Argon carrying silicon monoxide leaves a crystal-growing furnace through two ports of 100 mm bore in the chamber floor, and this part leads it there from above a spill tray, at 20 mbar and 30 standard litres a minute per port. Measured up from the floor, it passes a 110 mm hole in a 30 mm thick base, a 122 mm hole in felt up to 130 mm, and a tray collar of 128 mm bore whose brim is at 360 mm; a separate cap covers its upper end and reaches down to 420 mm, and molten silicon may fill the tray nearly to the brim. We need 200 a year, and they must lift out upward for cleaning.

Gas has to enter above the tray's brim but below the cap, so the openings go in the side. Four 50 mm windows sit between 370 and 420 mm: 10 mm over the brim and ending where the cap begins. Together they have 4 x 1,963 = 7,850 mm², the same as the 100 mm bore, so they do not throttle the flow.

The pipe is graphite, turned on a CNC lathe with the windows drilled afterwards. Graphite stands the heat, but silicon monoxide slowly eats it where it is hot, leaving silicon carbide, so the wall is checked for wear and cracks at each cleaning. Its lowest 30 mm is a 109 mm spigot that drops into the base's hole. Above it the outside is 120 mm, and that shoulder rests on the base, so weight alone holds the pipe and it lifts straight out.

The 120 mm body leaves a 10 mm wall and 4 mm a side in the tray's collar, room for the hot tray to grow outward. Total height is 440 mm, with 20 mm above the windows for the cap. Both ends have 1 mm chamfers.

CAD program (FreeCAD, mm):

```python
"""Exhaust pipe."""

import FreeCAD as App
import Part
from FreeCAD import Vector

PLAY = 1  # on the diameter, between stacked graphite pieces
EDGE = 1  # chamfer of the small turned pieces
BASE_FLOOR = 30
PORT_D, PIPE_D, SLEEVE_H = 110, 120, 370
PIPE_BORE, PIPE_H, WINDOW_D = 100, 440, 50  # exhaust, over the chamber's floor ports; gas enters from the side
WINDOW_H = SLEEVE_H + WINDOW_D / 2


def floor_tube(diameter, seat, bore, height):
    """Tube whose spigot stands in a hole of the base's floor."""
    spigot = Part.makeCylinder((seat - PLAY) / 2, BASE_FLOOR)
    body = Part.makeCylinder(diameter / 2, height - BASE_FLOOR, Vector(0, 0, BASE_FLOOR))
    tube = spigot.fuse(body).removeSplitter()
    circles = [e for e in tube.Edges if isinstance(e.Curve, Part.Circle)]
    ends = sorted(circles, key=lambda e: e.CenterOfMass.z)
    tube = tube.makeChamfer(EDGE, [ends[0], ends[-1]])
    return tube.cut(Part.makeCylinder(bore / 2, height))


pipe = floor_tube(PIPE_D, PORT_D, PIPE_BORE, PIPE_H)
for axis in (Vector(1, 0, 0), Vector(0, 1, 0)):
    start = Vector(0, 0, WINDOW_H) - axis * PIPE_D
    pipe = pipe.cut(Part.makeCylinder(WINDOW_D / 2, 2 * PIPE_D, start, axis))

result = pipe.removeSplitter()
Part.show(result)
```
